Before anyone works on a cable, they look into the switchgear's gas tank to see where the contacts stand. This part is the pane they look through, six to a unit and 720 a year.

It lies on a flat stainless seat with a 65 mm opening. Round the opening is an O-ring whose groove is 83 mm across outside. Three M10 threads, 14.5 mm deep, lie on a 111 mm circle. Use the tank's common M10 x 30 bolts; their flanges are 21.8 mm across. On one side a steel rib passes 67 mm from the centre, with one thread pointing at right angles to that direction.

Inside there is SF6 at up to 1.03 bar. Outside it is -30 to +40 °C, behind the cabinet's doors or under its roof. It must not shatter if a tool is dropped on it. It is fitted after the last weld on the tank.

Polycarbonate is clear and bends where glass would break, which suits a pressure window that tools may fall on. I mill the outline and holes from 18 mm sheet and leave both faces as they are, because the same smooth surface gives the view and seals on the O-ring.

The bolts set the thickness. M10 x 30 goes 12 mm into the seat; below 15.5 mm of pane it would bottom in the 14.5 mm thread. Strength follows easily: taken as a disc resting on the bolt circle, it sees 1.27 x 0.103 x 55.5² / 18² = 1.2 MPa.

The outline has three lobes. Between them it is still 50 mm from the centre, 8.5 mm past the groove, and the lobes carry the full bolt flanges. Tighten these bolts to 5 N m only. That gives about 2.5 kN each, or 9 MPa on the 278 mm² under a flange, and at 20 °C the three together hold 7.5 kN against the gas's 0.6 kN. The 45 N m usual for M10 in steel would press with 81 MPa; polycarbonate yields at about 60, and the pane could crack under pressure.

The holes are 11 mm. From 20 to -30 °C the pane shrinks at each bolt by 50 x 49 x 10⁻⁶ x 55.5 = 0.14 mm more than the steel, and there is 0.5 mm of play. Its thickness shrinks too, by 50 x 53 x 10⁻⁶ x 18 = 0.05 mm more than the bolts, while 5 N m squeezes it by 9 / 2350 x 18 = 0.07 mm at most. So in the cold most of the bolts' grip goes. The pane still seals, as the gas can lift it by no more than those 0.05 mm out of the O-ring's 0.9 mm of squeeze, but the blows of the switches could then work the bolts loose. They must have a dry nylon patch on the thread, and the 5 N m counts above the torque at which they run in. Liquid threadlocker won't do: it can crack polycarbonate.

CAD program (build123d, mm):

```python
"""Window. z = 0 is the foot of the 14.5 mm thick seat; the pane's sealing face lies at z = 14.5."""

from math import cos, radians, sin
from build123d import *

PORT_CIRCLE = 111
PORT_SEAT = 14.5
PORT_FLANGE = 18


def polar(r, angle):
    return r * cos(radians(angle)), r * sin(radians(angle))


def run(section, plane, start, end, mode=Mode.ADD):
    """Extrudes a section square to a plane, between two distances from it."""
    extrude(plane.offset(start) * section, end - start, dir=plane.z_dir, mode=mode)


def discs(d, spots=((0, 0),), mode=Mode.ADD):
    with Locations(*spots):
        Circle(d / 2, mode=mode)


def holes(d, spots=((0, 0),)):
    discs(d, spots, Mode.SUBTRACT)


def port_bolts():
    return [polar(PORT_CIRCLE / 2, a) for a in (0, 120, 240)]


def port_flange(hole=11):
    """The pane's three-cornered outline, with its bolt holes."""
    with BuildSketch() as flange:
        with BuildLine():
            for a in (0, 120, 240):
                ThreePointArc(polar(74, a), polar(50, a + 60), polar(74, a + 120))
        make_face()
        fillet(flange.vertices(), 13)
        holes(hole, port_bolts())
    return flange.sketch


with BuildPart() as window:
    run(port_flange(), Plane.XY, PORT_SEAT, PORT_SEAT + PORT_FLANGE)

result = window.part
```
